Each corner post of a seeder's cabinet stands on a levelling foot, and this part gives the foot something to screw into. The post is a stainless 304 square tube, 38 outside with a 1.2 wall, so 35.6 inside with inner corners of radius 0.8.

Datum: the centre of the post's lower end. The foot's M10 stud comes up on that axis, 40 long, with a 5 mm lock nut that tightens against the plane of the tube's end. Nothing may stand below that plane.

The machine with its tray weighs 80 kg. On an uneven floor two diagonal feet may carry it all, so take 400 N straight up. Floors are wet. We need 1,200 a year.

A 1.2 mm tube wall can't hold an M10 thread, so the post's end needs a solid block. I cut it by laser from 10 mm stainless 304 plate: it welds to the post without a change of metal and doesn't rust on a wet floor.

The square is 35.4, which leaves 0.1 a side in the 35.6 tube. Its corners have a radius of 1.5, more than the tube's 0.8, so they don't catch. It sits flush with the tube's end, and the lock nut bears on it.

The M10 thread runs right through. Ten millimetres give 10/1.5 = 6.7 turns. Taking half of the thread's cylinder as metal, 400 N shears about 130 mm² at 3 MPa. The through hole also lets the rest of the 40 mm stud rise into the post when the foot is screwed in.

The part in CadQuery (millimetres):

```python
"""Foot cap."""

import cadquery as cq

CAP, CAP_T = 35.4, 10

cap = (
    cq.Workplane("XY")
    .rect(CAP, CAP)
    .extrude(CAP_T)
    .edges("|Z")
    .fillet(1.5)
    .faces(">Z")
    .workplane()
    .hole(10)
)

result = cap
```
